Body-side half of a waiter robot's left arm cover. A steel tube inside carries the tray; the cover is for looks and knocks. Datum: shoulder axis where it meets the torso's flat side; distances outboard, forward and down, in mm.
- Torso: keep 2 clear. It falls away inboard by 14 at 91 down and by 20 at 126 down.
- A 25.4 square stub enters along the shoulder axis. A 64 disc round it is bonded inside the cover, its face 4.8 outboard.
- The outer half meets this one in a plane 16 outboard, over a 10 thick former centred there.
- Tube, 19.05 diameter, 20 outboard, through (forward, down): (0, 13), (0, 58), (109, 318), (296, 142), (353, 142), bends 45.
- A hand joins at 323 forward: 128.5 to 157 down, reaching 25 inboard of the joint plane.
- No visible seam. 150 a year.

With the load in the tube, a thin shell is enough. I form it from ABS sheet over a single tool, with a finished wall of 2.6 mm. ABS paints and bonds well.

Forming needs walls that open towards the joint plane. The arm's widest line therefore lies beyond that plane, and every section tapers away from it.

At the shoulder the cover is flat, 2 mm from the torso, which also gives the disc a flat face to bond to. From 55 mm below the axis this flat leans in by 16 degrees, through a bend of 20 mm radius. It follows the narrowing torso and gives the upper arm some depth, where a straight flat would leave it thin. Left plain, the flat's rim would be a sharp edge of about 100 degrees, which formed sheet can't give. It therefore has a 3 mm round inside, which with the wall makes 5.6 mm outside. The disc keeps its flat seat: inside, the flat still reaches about 46 mm from the axis, and the disc needs 32.

A 36 mm round hole passes the stub, whose rounded corners measure about 33 mm across. Towards the wrist the section shrinks to meet the hand. The edge stops 0.09 mm short of the joint plane, half a glue line, to be filled and sanded before painting.

CAD program (FreeCAD, mm):

```python
"""Left arm inner, where it sits in the robot: x runs outboard from the robot's middle, y to the back, z up from the floor.
The brief's datum lies at (132, 38, 1186)."""

import math
import FreeCAD as App
import Part
from FreeCAD import Vector

SHELL = 4
BOND = 0.15
COLLAR_Z = 1268
ARMHOLE_X, ARMPIT_Z, FLANK_LEAN = 134, 1131, 16
FLANK_BEND, FLANK_ROUND = 20, 5.6  # outside radii of the flat's bend and of its rim, which leaves the rim 3 inside
SHOULDER_Y, SHOULDER_Z = 38, 1186
ARM_X, ARM_WALL, ARM_DRAFT, SHOULDER_R, WRIST_Y = 148, 2.6, 2, 53, -285
ARM = [
    (SHOULDER_Y + SHOULDER_R, SHOULDER_Z, SHOULDER_Y - SHOULDER_R, SHOULDER_Z, 56, 62),
    (83, 1147, -7, 1153, 50, 48),
    (59, 1086, -15, 1114, 46, 33),
    (31, 1016, -41, 1044, 45, 32),
    (-3, 941, -69, 974, 43, 31),
    (-23, 897, -80, 951, 43, 31),
    (-50, 868, -85, 945, 44, 32),
    (-88, 860, -91, 943, 45, 33),
    (-124, 872, -97, 945, 45, 33),
    (-164, 906, -118, 959, 41, 29),
    (-219, 966, -181, 1008, 31, 25),
    (-248, 1001, -215, 1036, 25, 24),
    (-267, 1021, -248, 1054, 22, 24),
    (WRIST_Y, 1029, WRIST_Y, 1057.5, 21, 25),
    (WRIST_Y - 16, 1031, WRIST_Y - 16, 1057.5, 21, 25)]
STUB_HOLE, SEAM = 36, 0.18  # SEAM is the arms' glue line, filled and sanded before painting
TRAY_Z = 1063


def polar(r, degrees):
    return r * math.cos(math.radians(degrees)), r * math.sin(math.radians(degrees))


def even(rows, count):
    """Rows at even steps, on curves that pass through the given ones and never overshoot them."""
    steps = [math.dist(a, b) for a, b in zip(rows, rows[1:])]
    rates = [[(v - u) / h for u, v in zip(a, b)] for a, b, h in zip(rows, rows[1:], steps)]
    slopes = [rates[0], *([2 * p * q / (p + q) if p * q > 0 else 0 for p, q in zip(a, b)] for a, b in zip(rates, rates[1:])), rates[-1]]
    out = []
    for i in range(count):
        s, k = i * sum(steps) / (count - 1), 0
        while k < len(steps) - 1 and s > steps[k]:
            s, k = s - steps[k], k + 1
        t, h = s / steps[k], steps[k]
        out.append([(1 + 2 * t) * (1 - t) ** 2 * a + t * (1 - t) ** 2 * h * p + t * t * (3 - 2 * t) * b + t * t * (t - 1) * h * q
                    for a, b, p, q in zip(rows[k], rows[k + 1], slopes[k], slopes[k + 1])])
    return out


def lining(solid, wall, around, along):
    """Rows of points that lie one wall inside a loft's skin."""
    skin = max(solid.Faces, key=lambda face: face.Area)
    u0, u1, v0, v1 = skin.ParameterRange
    rows = []
    for part in along:
        v = v0 + (v1 - v0) * part
        row = []
        for i in range(around + 1):
            u = u0 + (u1 - u0) * i / around
            normal = Vector(skin.normalAt(u, v))
            normal.normalize()
            row.append(skin.valueAt(u, v) - normal * wall)
        rows.append(row)
    return rows


def flanks(inset, low, high):
    """What lies between the flat sides of the two arm covers, which lean in from ARMPIT_Z down."""
    x, bend = ARMHOLE_X - inset, FLANK_BEND - inset
    corner = ARMPIT_Z - bend * math.tan(math.radians(FLANK_LEAN / 2))  # the bend begins at ARMPIT_Z, so it stays clear of the torso
    half = [(x - (corner - low) * math.tan(math.radians(FLANK_LEAN)), low), (x, corner), (x, high)]
    outline = [Vector(px, -200, pz) for px, pz in half + [(-hx, hz) for hx, hz in half[::-1]]]
    between = Part.Face(Part.makePolygon(outline + outline[:1])).extrude(Vector(0, 400, 0))
    return between.makeFillet(bend, [e for e in between.Edges if abs(e.CenterOfMass.z - corner) < 1e-4])


def arch(points):
    """A smooth bow, closed by its chord."""
    bow = Part.BSplineCurve()
    bow.interpolate(Points=points, Parameters=[float(i) for i in range(len(points))])
    return Part.Wire([bow.toShape(), Part.LineSegment(points[-1], points[0]).toShape()])


def loft(arches):
    return Part.makeLoft(arches, True, False, False, 8)


def arm_half(wall=0):
    """The left arm's inner half as a full body, or the room in it. It runs on past parting and wrist."""
    if wall:
        rows = lining(arm_half(), wall, 16, [k / 70 for k in (0, 0.5, *range(1, 71))])
        rows[0] = [Vector(p.x, p.y, rows[0][8].z) for p in rows[0]]
        a, b, c = rows[-1][::8]
        square = (b - a).cross(c - a)
        square.normalize()
        rows[-1] = [p - square * square.dot(p - a) for p in rows[-1]]
        return loft([arch(row) for row in rows])
    cap = []
    for degrees in range(85, 0, -5):
        r, up = polar(SHOULDER_R, degrees)
        cap.append((SHOULDER_Y + r, SHOULDER_Z + up, SHOULDER_Y - r, SHOULDER_Z + up, *(depth * r / SHOULDER_R for depth in ARM[0][4:])))
    arches = []
    for y0, z0, y1, z1, _, depth in cap[:3] + even(cap[3:] + ARM, 60):
        middle, half = Vector(ARM_X, (y0 + y1) / 2, (z0 + z1) / 2), Vector(0, (y1 - y0) / 2, (z1 - z0) / 2)
        sunk = depth * math.sin(math.radians(1.5 * ARM_DRAFT))  # the widest line lies behind the parting, which gives the draft
        past = math.degrees(math.asin((SHELL - sunk) / (depth + sunk)))
        turns = [polar(1, -past + (180 + 2 * past) * k / 12) for k in range(13)]
        arches.append(arch([middle + half * c + Vector(sunk - (depth + sunk) * s, 0, 0) for c, s in turns]))
    return loft(arches)


def arm_body(wall=0):
    body = arm_half(wall).cut(flanks(-wall, TRAY_Z - 40, COLLAR_Z))
    # the flat's rim is the only hole in a face; sheet can't form it sharp
    rim = [edge for face in body.Faces for wire in face.Wires if not wire.isSame(face.OuterWire) for edge in wire.Edges]
    return body.makeFillet(FLANK_ROUND - wall, rim)


def arm_shell():
    shell = Part.makeBox(100, 500, 500, Vector(ARM_X - SEAM / 2 - 100, WRIST_Y + BOND, TRAY_Z - 250))
    shell = shell.common(arm_body()).cut(arm_body(ARM_WALL))
    stub_hole = Part.makeCylinder(STUB_HOLE / 2, 4 * ARM_WALL, Vector(ARMHOLE_X - 2 * ARM_WALL, SHOULDER_Y, SHOULDER_Z), Vector(1, 0, 0))
    return shell.cut(stub_hole)


result = arm_shell()
Part.show(result)
```
